- Four cables run along a robot's roll axis, inside a hollow shaft that spins at up to 3,300 rpm. This part keeps them off it and turns slowly with the forearm.
- Datum: the front face of the forearm's adapter; lengths run rearward from it; mm.
- Adapter: a plain bore of 26.08, 15 long, which holds the front end.
- Spinning shaft: 28 bore, all the way to the rear.
- Rear support: a ball bearing with a 25 bore, from 342 to 346. It must be free to slide lengthways.
- Cables: two of 6 and two of 5 diameter. They twist by 190° either way. Both mouths take a plastic bush with an 18 bore, whose plug fits a 22 hole.
- Load: the cables' weight and light rubbing. Dry.
- 400 needed each year.

A stock tube does nearly all of this. I saw drawn 6061-T6 of 26 × 22 mm to 347 mm, so that it ends 1 mm behind the rear bearing.

The outside keeps 1 mm from the spinning shaft all round. The front end is glued into the adapter with 0.04 mm of gap on each side, so it needs no thread or flange. Drawn tube can come about 0.1 mm over size and would then not enter the 26.08 mm bore, so the front 15 mm is skimmed to 26 mm wherever it is thicker.

At the rear a seat 10 mm long is turned to 24.98 mm. The bearing's inner ring slides on it with 0.02 mm of play, so heat can lengthen the tube without loading the bearing. A short taper leads from the seat to the full diameter, without a sharp step.

The 22 mm bore takes the bushes directly. In their 18 mm openings the four cables fill 38% of the area, which leaves them room to twist. Both mouths are chamfered.

The model, in CadQuery:

```python
"""Guide tube. Its rear end is on z = 0 and z runs forward; the datum, the adapter's front face, is at z = 347."""

import cadquery as cq

SLIDING = 0.02                 # each ball bearing has one ring pressed by this much; the other slides with this play, and floats

GUIDE_BEARING = (25, 32, 4)
GUIDE_TUBE = (26, 22, 347)                                                       # diameter, bore, length; its free end runs in the drive shaft
_seat = (GUIDE_BEARING[0] - SLIDING) / 2
GUIDE_PROFILE = [
    (GUIDE_TUBE[1] / 2, 0),
    (_seat, 0),
    (_seat, 10),
    (GUIDE_TUBE[0] / 2, 12),
    (GUIDE_TUBE[0] / 2, GUIDE_TUBE[2]),
    (GUIDE_TUBE[1] / 2, GUIDE_TUBE[2]),
]

result = (
    cq.Workplane("XZ")
    .polyline(GUIDE_PROFILE)
    .close()
    .revolve(360, (0, 0), (0, 1))
    .faces("<Z")
    .edges()
    .chamfer(0.5)
    .faces(">Z")
    .edges(cq.selectors.RadiusNthSelector(0))
    .chamfer(0.5)
)
```
